Customers plug in and press buttons on the flanks of a rental survey boat, often roughly. Three fittings on each side need a firm, flat mounting face. Origin: the middle fitting; x along the boat, y up the flank; mm.

- Flank: 3 mm formed plastic, flat to y 35 and for 100 each way along x.
- Holes in it: three of 22.5 at x −38, 0, 38, and four of 4.5 at (±58, ±21).
- Fittings: M22 × 1 barrels with 16 of thread, heads up to 32 diameter. A 3 thick nut goes on inside.
- A 1 mm rubber gasket, squeezed to 0.8, lies between panel and flank.
- Spray, sun, wet hands.
- Two per boat, 240 a year.

The formed wall is too thin and uneven to take repeated plugging by itself. A 3 mm plate of 5052 stiffens it and presses the gasket evenly. The plate is laser-cut, tumbled to take off the sharp edges that hands would meet, and anodised for the weather.

It measures 130 × 56 mm with 7 mm corners. That puts 7 mm between each screw's centre and the edges, and stays within the flat part of the flank. The three 22.2 mm holes guide the barrels more closely than the wall's 22.5 mm holes do, so the plate sets their position. Between neighbouring holes 15.8 mm of metal remains.

Plate, gasket, wall and nut add up to 3 + 0.8 + 3 + 3 = 9.8 mm, well within the 16 mm of thread. The outline is symmetrical, so one part serves both flanks.

CAD program (FreeCAD, mm):

```python
"""Side panel."""

import FreeCAD as App
import Part
from FreeCAD import Vector

CLEAR = {3: 3.4, 4: 4.5, 5: 5.5, 6: 6.6}  # clearance holes, ISO 273
PANEL_L = 130
PANEL_W = 56
PANEL_T = 3
PANEL_PITCH = 38
PANEL_HOLE = 22.2
PANEL_SCREWS = [(x, y) for x in (-58, 58) for y in (-21, 21)]


def holes(places, d):
    return [Part.makeCylinder(d / 2, PANEL_T + 2, Vector(x, y, -1)) for x, y in places]


panel = Part.makeBox(PANEL_L, PANEL_W, PANEL_T, Vector(-PANEL_L / 2, -PANEL_W / 2, 0))
corners = [e for e in panel.Edges if abs(e.CenterOfMass.z - PANEL_T / 2) < 0.01]
panel = panel.makeFillet(7, corners)

cutters = holes([(k * PANEL_PITCH, 0) for k in (-1, 0, 1)], PANEL_HOLE)
cutters += holes(PANEL_SCREWS, CLEAR[4])

result = panel.cut(cutters)
Part.show(result)
```
